- Carries the shaft of a robot's arm in two ball bearings, 12 × 28 × 8 mm, and ends the arm's swing.
- Datum: its mounting face; distances run outward along the shaft.
- It is fixed to a 4 mm steel bracket with a 24 mm hole and four 3.4 mm holes, at 45 degrees on a 46 mm circle.
- The shaft's shoulder meets the outer bearing's inner ring at 23 mm. A 50 mm flange on the shaft starts at 27 mm.
- A 5 mm steel pin stands back from that flange at radius 20 mm, and ends at 22 mm. In use it swings 55 degrees to each side of the top; it must be stopped 2 degrees further on.
- A child's pull gives 17 N m, either bending the shaft or driving the pin against its stop.
- A spacer ring, 24 × 27.9 × 7 mm, keeps the bearings' outer rings apart.
- Free room: radius 40 mm, but only 31 mm upward, where the bracket's flange runs outward over the housing. The flange's bend, 4 mm in inside radius, starts 27 mm above the shaft's axis.
- 600 a year, left and right alike.

Bearing seats must be round and in line, so the housing is turned from aluminium bar, 56 mm in diameter and 26 mm long. Both bearings share one 28 mm bore, 23 mm deep, cut in a single pass. A lip with a 24 mm hole holds the outer ring; the bracket closes the other end.

With the bearings at the ends of the bore their middles are 15 mm apart, and the 17 N m pull loads each with 1,150 N.

The stop is an arc slot milled in the outer face, 5.4 mm wide and 5 mm deep at radius 20 mm. It ends 2 degrees beyond the swing. The pin presses with 17.3 / 0.02 = 860 N on 5 × 4 mm of wall, or 43 MPa, which 6061-T6 carries easily. The slot is symmetrical about the top, so one part serves both arms.

Four M3 threads, 8 mm deep, match the bracket. The outer face stays 1 mm clear of the turning flange. The housing's 28 mm radius passes 3 mm under the bracket's flange, and a 1 mm chamfer at the mounting face keeps it out of the bend.

The part in CadQuery (millimetres):

```python
"""Shoulder housing. Two 6001 bearings, 28 H7; the stop pin runs in the arc slot."""

import math
import cadquery as cq

HOUSING_PCD = 46
STOP_PIN_R = 20
ARM_BACK, ARM_FORWARD, OVERRUN = 20, 90, 2
PITCH = {3: 0.5, 4: 0.7, 5: 0.8, 6: 1, 8: 1.25}


def sin(degrees):
    return math.sin(math.radians(degrees))


def cos(degrees):
    return math.cos(math.radians(degrees))


def tan(degrees):
    return math.tan(math.radians(degrees))


def polar(r, degrees):
    return r * cos(degrees), r * sin(degrees)


def turned(outline):
    """A body of revolution about z from its (diameter, z) corners."""
    return (
        cq.Workplane("XZ")
        .polyline([(d / 2, z) for d, z in outline])
        .close()
        .revolve(360, (0, 0, 0), (0, 1, 0))
    )


def arc_slot(plane, r, middle, half_angle, width):
    start, end = middle - half_angle, middle + half_angle
    inner, outer = r - width / 2, r + width / 2
    start_x, start_y = polar(r, start)
    end_x, end_y = polar(r, end)
    start_dx, start_dy = polar(width / 2, start - 90)
    end_dx, end_dy = polar(width / 2, end + 90)
    return (
        plane.moveTo(*polar(outer, start))
        .threePointArc(polar(outer, middle), polar(outer, end))
        .threePointArc((end_x + end_dx, end_y + end_dy), polar(inner, end))
        .threePointArc(polar(inner, middle), polar(inner, start))
        .threePointArc((start_x + start_dx, start_y + start_dy), polar(outer, start))
        .close()
    )


def tapped(d, depth):
    """A blind thread going up from z = 0, with its core hole three pitches deeper."""
    core, drilled = round(d - PITCH[d] + 0.01, 1), depth + 3 * PITCH[d]
    return turned([(0, 0), (d, 0), (d, depth), (core, depth), (core, drilled), (0, drilled + core / 2 / tan(59))])


HOUSING_SPOTS = [polar(HOUSING_PCD / 2, 45 + 90 * k) for k in range(4)]
HOUSING_D, HOUSING_L, HOUSING_BORE, STOP_SLOT = 56, 26, 23, (5.4, 5)
STOP_SWING = (ARM_FORWARD + ARM_BACK) / 2 + OVERRUN
HOUSING_OUTSIDE = [(HOUSING_D - 2, 0), (HOUSING_D, 1), (HOUSING_D, HOUSING_L - 0.5), (HOUSING_D - 1, HOUSING_L)]
HOUSING_INSIDE = [(29, 0), (28, 0.5), (28, HOUSING_BORE), (24, HOUSING_BORE), (24, HOUSING_L)]
HOUSING_THREAD = (3, 8)

stop_slot = arc_slot(
    cq.Workplane("XY", origin=(0, 0, HOUSING_L)), STOP_PIN_R, 90, STOP_SWING - 0.6, STOP_SLOT[0]
).extrude(-STOP_SLOT[1])

housing = turned([*HOUSING_OUTSIDE, *HOUSING_INSIDE[::-1]]).cut(stop_slot)
for x, y in HOUSING_SPOTS:
    housing = housing.cut(tapped(*HOUSING_THREAD).translate((x, y, 0)))

result = housing
```
